- Seals the gap between a mower's fixed body and its cutter, which moves 70 mm straight down from the position given here.
- Datum: clamping face on the cutter's guard, cutter fully up; z up, radii from the axis.
- Lower joint: the motor carrier's flat foot is at z 1.4, out to radius 34 mm. A boss of radius 29.3 fills the middle.
- Upper joint: a fixed collar, bore radius 60, top at z 31.9. A spigot of radius 58.2 stands inside it from z 28.4 to 33.4, under a flange at z 33.4.
- A fixed guide tube of radius 40.3 hangs inside, down to z 3.4.
- Grass, grit, hose jets, 5 to 40 °C. It must not pull noticeably on the lift.
- 20,000 a year.

Closed, there is little height, so the length has to come from unfolding and not from stretching. I use nine leaves between radii of 43.5 and 57.5 mm, which clears both tube and collar. Each leaf is about 13 mm long, 117 mm together. Fully down, the folded part spans 24 + 70 = 94 mm, so the rubber is never pulled straight.

EPDM stands sun and water. At 45 Shore A and 1 mm thick it folds easily and still seals under light pressure.

The upper cuff is squeezed sideways between spigot and collar: 2.4 mm of rubber in a 1.8 mm gap, a quarter. A lip over the collar only hangs it up during assembly.

Below, a flat lip alone would lose its pressure wherever the guard bends between screws. A narrow bead at radius 31 does better: 1.9 mm of rubber closed to 1.4, again about a quarter.

The mould splits along the axis, and the part is blown off its core.

The model, in build123d:

```python
"""Bellows, with the cutter fully up. Z counts from the ground: the brief's datum is at GUARD_TOP, z 109.6."""

from build123d import *

def turned(profile):
    """A profile (r, z), revolved about Z."""
    return Solid.revolve(Face(Wire.make_polygon([(r, 0, z) for r, z in profile])), 360, Axis.Z)


COLLAR_R = 60
DRUM_SEAT = 143
CUP_FOOT = 111
GUARD_TOP = 109.6
CUFF_R, CUFF_LONG = COLLAR_R - 1.8, 5  # the spigot, which squeezes the bellows' cuff across against the fixed collar
FOLDS, FOLD_R, FOLD_WALL, LIP_R = 9, (43.5, 57.5), 1, 29.6
BEAD_R, BEAD_ROOT, BEAD_TIP, BEAD_SQUEEZE = 31, 1.4, 0.5, 0.5  # a narrow bead on the lower lip seals on the motor carrier's foot


def ridge(radius, wide, narrow, root, tip):
    """The section of a round rib, so wide at height root and so narrow at height tip."""
    return [(radius - wide / 2, root), (radius - narrow / 2, tip), (radius + narrow / 2, tip), (radius + wide / 2, root)]


def bellows_profile():
    """Its inside and its outside, each from the lower lip up."""
    low, high = GUARD_TOP, DRUM_SEAT  # the beads of lower lip and cuff are squeezed by a quarter; the upper lip only hangs it up
    first, last = low + FOLD_WALL, DRUM_SEAT - CUFF_LONG - 3.2
    step, (r0, r1), t = (last - first) / FOLDS, FOLD_R, FOLD_WALL
    inside, outside = [(LIP_R, first)], [(LIP_R, low), (r0 + t, low)]
    inside += ridge(BEAD_R, BEAD_ROOT, BEAD_TIP, first, CUP_FOOT + BEAD_SQUEEZE)
    for k in range(FOLDS + 1):
        z = first + k * step
        if k % 2:  # a crest
            inside += [(r1 - t, z - 0.6), (r1 - t, z + 0.6)]
            outside += [(r1, z - 0.6 - t), (r1, z + 0.6 + t)]
        else:
            inside += [(r0, z - 0.6 - t), (r0, z + 0.6 + t)] if k else [(r0, z), (r0, z + 0.6 + t)]
            outside += [(r0 + t, z - 0.6), (r0 + t, z + 0.6)] if k else [(r0 + t, z + 0.6)]
    bead = lambda r, way: [(r - way * 0.2, high - CUFF_LONG - 1.2 - way * 0.4), (r - way * 0.2, high - 3.9), (r + way * 0.3, high - 3.3), (r + way * 0.3, high - 2.5), (r - way * 0.2, high - 1.9)]
    inside[-1], outside[-1] = (r1 - t, last + 1.2), (r1, last + 0.5)
    inside += [*bead(CUFF_R, -1), (CUFF_R + 0.2, high - 0.7), (CUFF_R + 0.8, high)]
    return inside, [*outside, *bead(COLLAR_R, 1), (COLLAR_R - 0.2, high - 1.5), (COLLAR_R + 3.5, high - 1.5), (COLLAR_R + 3.5, high)]


inside, outside = bellows_profile()
with BuildPart() as bellows:
    add(turned([*outside, *reversed(inside)]))

result = bellows.part
```
